- Hangs one end of a drone's 10 mm camera rail below the body, through a stock rubber grommet that damps vibration.
- Datum: the rail's axis.
- Grommet: neck 15.9 mm, groove 4.8 mm wide, flanges 22.2 mm across.
- Body: a flat sheet 13 mm above the axis, 1.2 mm thick, with 2.7 mm holes 8 mm to each side. M2.5 screws, 5 mm long, come down through them.
- Load: 4 N in steady flight, 8 N in a hard landing.
- Weight matters more than strength.
- Outdoor use.
- 8,000 a year.

The grommet settles most of this part. It is 4.8 mm thick, to fill the groove, and its 15.5 mm bore squeezes the 15.9 mm neck so that the rubber stays put.

With 8 N at most, the ring needs little metal. It is 20.5 mm across, which leaves a 2.5 mm wall. The same width runs straight up to a flat foot 13 mm above the axis. There the two M2.5 threads sit 8 mm to each side and pass beside the bore's crown, not into it. They are blind, 5.5 mm deep, and the screws use 3.8 mm. About 1 mm of wall remains round them, so they are drilled and tapped in a jig.

I choose 6061-T6, profiled and bored in one setting through a single thickness. The 0.3 mm edge breaks keep the bore from cutting the rubber. Anodising protects it outdoors.

CAD program (OpenSCAD, mm):

```openscad
// Rail hanger.

$fn = 96;

THREAD = 2.5;
TAP_DRILL = 2.05;
TAPPED_DEPTH = 5.5;  // blind threads
DRILLED_DEPTH = 6.5;
EDGE = 0.3;  // edge break and lead-in of machined pieces
RAIL_DROP = 13;
HANGER_D = 20.5;
HANGER_BORE = 15.5;
HANGER_SCREW = 8;
GROMMET_GROOVE = 4.8;
CORNER_R = 0.5;
eps = 0.01;

module hanger_outline(inset = 0) {
    hull() {
        circle(r = HANGER_D / 2 - inset);
        for (side = [-1, 1])
            translate([side * (HANGER_D / 2 - CORNER_R), RAIL_DROP - CORNER_R])
                circle(r = CORNER_R - inset);
    }
}

// The outline cut from plate, with both edges broken.
module slab(thickness) {
    hull() {
        linear_extrude(height = thickness - 2 * EDGE, center = true)
            hanger_outline();
        linear_extrude(height = thickness, center = true)
            hanger_outline(EDGE);
    }
}

// A through bore with both edges broken.
module bore(d, thickness) {
    cylinder(h = thickness + 2 * eps, d = d, center = true);
    for (side = [0, 1])
        mirror([0, 0, side])
            translate([0, 0, thickness / 2 - EDGE])
                cylinder(h = EDGE + eps, r1 = d / 2, r2 = d / 2 + EDGE + eps);
}

// An upright blind hole, down from its mouth.
module from_top(x, y, d, depth) {
    translate([x, y + eps, 0])
        rotate([90, 0, 0])
            cylinder(h = depth + eps, d = d);
}

difference() {
    slab(GROMMET_GROOVE);
    bore(HANGER_BORE, GROMMET_GROOVE);
    for (x = [HANGER_SCREW, -HANGER_SCREW]) {
        from_top(x, RAIL_DROP, THREAD, TAPPED_DEPTH);
        from_top(x, RAIL_DROP, TAP_DRILL, DRILLED_DEPTH);
    }
}
```
